A lever's roller lifts the front slide of a probe positioner. This part hangs under the slide and gives the roller a track, also while the slide is moved fore and aft or sideways.

In mm: x from the slide's centreline, y rearward from its guide's rail seats, depth down from the slide's underside.
- The roller, 4 wide, touches at depth 6.5. On the part, its track covers x −0.3 to 14.3 and y −4 to 7.5. It rolls along y but skids along x.
- Load: 13 N upward. The needle's height must not change with sideways moves.
- The slide's underside offers a seat from y −15 to −6.5.
- Behind that, the fixed guide comes down to depth 4.3, over y −6 to 9.
- A faceplate moves up and down at y −15, with lips at x ±15. The frame's nose is at y 9.5.
- 200 a year.

The roller's track lies under the fixed guide, while the only seat is in front of it. That gives an L-shaped piece: a block 6.5 mm high under the slide, and from it a plate reaching back. The guide comes down to 4.3 mm, so the plate's top lies at 4.5 mm, which leaves the plate 2 mm thick.

With the roller farthest back, 14.5 mm from the block, bending gives 13 x 14.5 / (29 x 2² / 6) = 10 N/mm² over the full width, which is little.

The pad is 29 mm wide. This clears the faceplate's lips by 0.5 mm a side and still leaves 0.2 mm beyond the roller's track. Two M2 screws sit in the block with their heads sunk, over 4 mm ahead of the track.

A skidding roller would score soft steel, so I mill the pad from stainless 420, harden it and grind the underside flat, as any slope there would show at the needle.

CAD program (FreeCAD, mm):

```python
"""Lift pad: x from the slide's centreline, y rearward from the guide's rail seats, z up from the pad's own underside, which lies at depth 6.5."""

import FreeCAD as App
import Part
from FreeCAD import Vector
from math import sqrt

CHANNEL = 15
GUIDE_T = 9
TONGUE = 15
PAD_H, PAD_T, PAD_BLOCK, PAD_SINK = 6.5, 2, 8, 2.7
PAD_SCREWS = [(-11, -10.7), (11, -10.7)]


def holes(shape, points, d, depth):
    """Cuts holes upwards from the underside."""
    return shape.cut([Part.makeCylinder(d / 2, depth, Vector(x, y, 0)) for x, y in points])


step = PAD_BLOCK - TONGUE
radius = 0.5
side = 0.5 - CHANNEL

# Side profile, with the inner corner of the step rounded
outline = Part.makePolygon([
    Vector(side, step, PAD_T + radius),
    Vector(side, step, PAD_H),
    Vector(side, 0.3 - TONGUE, PAD_H),
    Vector(side, 0.3 - TONGUE, 0),
    Vector(side, GUIDE_T, 0),
    Vector(side, GUIDE_T, PAD_T),
    Vector(side, step + radius, PAD_T),
])
mid = radius * (1 - 1 / sqrt(2))
corner = Part.Arc(
    Vector(side, step + radius, PAD_T),
    Vector(side, step + mid, PAD_T + mid),
    Vector(side, step, PAD_T + radius),
).toShape()
profile = Part.Face(Part.Wire(outline.Edges + [corner]))

pad = profile.extrude(Vector(2 * CHANNEL - 1, 0, 0))
pad = holes(pad, PAD_SCREWS, 2.4, PAD_H)
pad = holes(pad, PAD_SCREWS, 4.2, PAD_SINK)

result = pad
Part.show(result)
```
